In a 10 kV cubicle, a barrier must keep a 12.5 mm finger in the fuse compartment from reaching the live switch below. Measured forward from the front faces of three live bars, each 40 mm wide and 220 mm apart, a rear screen at the same level ends at 5 mm and is steel beyond 380 mm from the middle, the lip of the door's rail begins at 521 mm across the middle 940 mm, and the corner stiles beside it begin at 539 mm. Two steel ledges that fall 5.5° toward the front carry the barrier: they are 990 mm apart between their upright legs, reach 27 mm inward from these, and each has an M6 thread 262 mm from the bars and 480 mm from the middle; 40 barriers are needed a year.

The rear edge passes 8 mm in front of bars at 10 kV, so the screen has to be an insulator. I use 6 mm GPO-3, a glass-polyester laminate that resists tracking. From the outer bars' edges to the rear screen's steel, 380 - 240 = 140 mm remain.

Every gap has to stay under 12.5 mm. The sheet is 988 mm wide, 1 mm short of each ledge's upright leg. Its length of 510 mm covers 508 mm on the slope and ends 5 mm before the door's rail. Behind the stiles that would leave 23 mm, so two ears, 22 mm wide, reach 13 mm further and cut the gap to 10 mm.

The outline and two 6.6 mm screw holes are cut on a router. All corners have a 3.5 mm radius, as the cutter can't leave the inner ones beside the ears sharp.

The part in OpenSCAD (millimetres):

```openscad
// Fuse screen. With the rear screen it parts the fuse compartment from the live switch below; its ears reach behind the stiles.
// The origin lies on the underside, midway between the screw holes; y points down the slope to the front.

$fn = 96;

SIDES = [-1, 1];
CLEAR_6 = 6.6;
SHEET = 2;
CUBICLE_W = 1000;
SCREEN_T = 6;
SCREEN_L = 510;
SCREEN_EAR = [22, 13];
SCREEN_SCREW = 18;
SCREEN_X = CUBICLE_W / 2 - 6;
SCREEN_CORNER = 3.5;
eps = 0.1;

w = SCREEN_EAR[0];
reach = SCREEN_EAR[1];

module outline() {
    square([2 * SCREEN_X, SCREEN_L], center = true);
    for (side = SIDES)
        translate([side * (SCREEN_X - w / 2) - w / 2, 0])
            square([w, SCREEN_L / 2 + reach]);
}

// Rounds the inner corners, then the outer ones.
module rounded(r) {
    offset(r = r) offset(delta = -r)
        offset(r = -r) offset(delta = r)
            children();
}

difference() {
    linear_extrude(SCREEN_T)
        rounded(SCREEN_CORNER) outline();
    for (side = SIDES)
        translate([side * (CUBICLE_W / 2 - SHEET - SCREEN_SCREW), 0, -eps])
            cylinder(d = CLEAR_6, h = SCREEN_T + 2 * eps);
}
```
